- Two gearmotors with drive wheels hang side by side in a bed mover's nose. This part joins them into a cradle that rocks 1 degree each way about a lengthwise axis.
- Datum: the axle line at the middle, at the height of the gear cases' flat tops. The rocking axis lies 25 mm lower.
- Gear cases: 69 mm square, centred 36 mm each side. Each has four M8 threads, 17 mm deep, at ±22 mm across and ±24 mm along, and two 6 mm dowel holes at ±24 mm along.
- Pivot lugs of weldable steel hang below: outer faces 221 mm behind the axle (15 mm thick) and 64 mm ahead (20 mm thick). The middles of their bearings lie 8 mm further out.
- Tyres: inner faces 72 mm each side.
- A sheet lid lies 12 mm above the datum, and higher from 48 mm behind the axle forward.
- Load: up to 3,000 N upward, shared by the wheels: 2,300 N at rest, and 700 N that a peak pull on the bed shifts onto them from the mover's castors. That pull is 1,470 N lengthwise at the floor, 97 mm below the datum. 120 a year.

The lid sets the thickness. At 1 degree the plate's edges rise 69 × sin 1° = 1.2 mm, so 10 mm of the 12 mm can be steel. The tyres set the width: 138 mm leaves 3 mm at each side.

Load and pull together put (3,000 + 1,470) × 72/301 = 1,070 N on the rear pivot. At the rear row of holes this gives 1,070 × 0.205 + 1,470 × 0.030 = 263 N m. There, 90 mm of width remain, and the stress is 263,000/1,500 = 175 MPa. S355 carries that and welds well.

The plate is 275 mm long. It is flush with the rear lug, but ends over the middle of the front one, so that a fillet weld fits on the 10 mm step.

It is laser-cut flat. The 9 mm screw holes and reamed 6 mm dowel holes are made in one jig after the lugs are welded on, because heat would otherwise pull the two axles out of line. Dowels fix the axles' direction; the screws only clamp.

The model, in FreeCAD:

```python
"""Drive plate. The cradle's back: the gearmotors bear on its underside, z = 0.

y runs toward the nose, and the axle line lies at y = 620."""

import FreeCAD as App
import Part
from FreeCAD import Vector

SIDES = (-1, 1)
SLAB = 10
HEAVY = 20
LEAD_IN = 0.5
CLEARANCE = {3: 3.4, 4: 4.5, 5: 5.5, 6: 6.6, 8: 9, 10: 11, 12: 13}
AXLE_Y = 620
GEAR_X = 36
GEAR_SCREWS = [(a * 22, b * 24) for a in SIDES for b in SIDES]
GEAR_DOWELS, DOWEL = [(0, b * 24) for b in SIDES], (6, 16)
CRADLE_HALF = 69
CRADLE_Y = (399, 684)


def through(places, t, d):
    """Holes down through a plate that lies on z = 0."""
    return [Part.makeCylinder(d / 2, t, Vector(x, y, 0)) for x, y in places]


def mouths(places, sink):
    """90 degree mouths in the underside, z = 0."""
    return [Part.makeCone(sink / 2, 0, sink / 2, Vector(x, y, 0)) for x, y in places]


DRIVE_SCREWS, DRIVE_DOWELS = ([(s * GEAR_X + x, AXLE_Y + y) for s in SIDES for x, y in places] for places in (GEAR_SCREWS, GEAR_DOWELS))

near, far = CRADLE_Y[0], CRADLE_Y[1] - HEAVY / 2
plate = Part.makeBox(2 * CRADLE_HALF, far - near, SLAB, Vector(-CRADLE_HALF, near, 0))
plate = plate.makeFillet(3, [e for e in plate.Edges if abs(e.Length - SLAB) < 1e-6])
plate = plate.cut(through(DRIVE_SCREWS, SLAB, CLEARANCE[8]))
plate = plate.cut(through(DRIVE_DOWELS, SLAB, DOWEL[0]))
plate = plate.cut(mouths(DRIVE_DOWELS, DOWEL[0] + 2 * LEAD_IN))

result = plate.removeSplitter()
Part.show(result)
```
